Amber indicator lights show through the corners of a robot's steel end boxes. This part fills the opening in the box's top.

- Opening: a right-angled triangle with two 28 mm legs and 1 mm corner radii, in 3 mm painted sheet.
- Light: eight separate LEDs, 35 to 50 mm below. From outside the corner should glow evenly, with no single points.
- Nothing may stand above the sheet, because hands and cloths pass over it.
- There is no room for a frame or screws around the opening.
- Indoors, 5 to 45 °C, wiped clean.
- 1,200 a year.

Eight LEDs behind a clear pane would show as eight dots. Opal acrylic scatters the light through its whole thickness and needs no separate diffuser.

With no room for screws, the pane is glued by its edges. I cut it 0.18 mm smaller than the opening all round, which leaves a line for the glue and covers the spread of the paint. Between 5 and 45 °C a 28 mm leg grows by less than 0.1 mm, so the glue line takes that up as well.

The pane is 3 mm thick, the same as the sheet. It sits flush on top and offers the glue the full depth of the edge.

A laser cuts acrylic with a smooth edge and needs no tool, so 1,200 small triangles a year come straight from sheet.

The part in CadQuery (millimetres):

```python
"""Top window."""

import cadquery as cq

BOX_T = 3
TOP_WINDOW = [(0, 0), (28, 0), (0, 28)]
CORNER_RADIUS = 1
CLEARANCE = 0.18

result = (
    cq.Workplane("XY")
    .polyline(TOP_WINDOW)
    .close()
    .offset2D(-CLEARANCE)
    .extrude(BOX_T)
    .edges("|Z")
    .fillet(CORNER_RADIUS - CLEARANCE)
)
```
